Inside the tail boom of a small helicopter, three servo wires and a thin aerial cable, about 5 mm as a bundle, run past a spinning shaft. They need a guide that keeps them off it.

The shaft is 15 mm thick, turns at 3,000 rpm and lies 31 mm below the guide's line. Measured from the boom's front end, that line passes a 14 mm clip at 35 to 55 mm, 14.2 mm holes in two bearing carriers at 335 and 875 mm, and a 14.5 mm hole in a 4 mm wall that ends at 1,276 mm. It is pushed in from the front through the carriers and bonded into the front one, which alone fixes it lengthwise; the clip and the rear wall are fitted afterwards.

Landings reach 10 g. The boom gets damp and warm. One per aircraft, 300 a year.

A straight plastic tube, sawn to length, is enough. The holes and clip set 14 mm outside. I choose a 1 mm wall, which leaves a 12 mm bore: plenty for drawing a 5 mm bundle through after assembly.

PA6 doesn't corrode, can't short a chafed wire, and is kinder to insulation than a cut metal edge.

The longest free span is 540 mm, between the carriers. With the wires inside, the tube sags less than 1 mm there, and about 7 mm at 10 g. Its underside starts 16.5 mm above the shaft, so it stays clear.

The length is 1,255 mm. It starts 25 mm behind the boom's mouth, ahead of the clip, and ends 4 mm past the rear wall, so the wires never touch that wall's edge.

The model, in CadQuery:

```python
"""Conduit, drawn along z from its rear end at z = 0 forward; the boom's front end lies at z = 1280.

BOOM_END and CONDUIT_X are places along the aircraft, forward positive from the rotor mast; there the boom's front end is at -385.
"""

import cadquery as cq

BOOM_END = -1645
CONDUIT_D = 14
CONDUIT_X = (BOOM_END - 20, -410)
inner = CONDUIT_D - 2
outer = CONDUIT_D
length = CONDUIT_X[1] - CONDUIT_X[0]

result = cq.Workplane("XY").circle(outer / 2).circle(inner / 2).extrude(length)
```
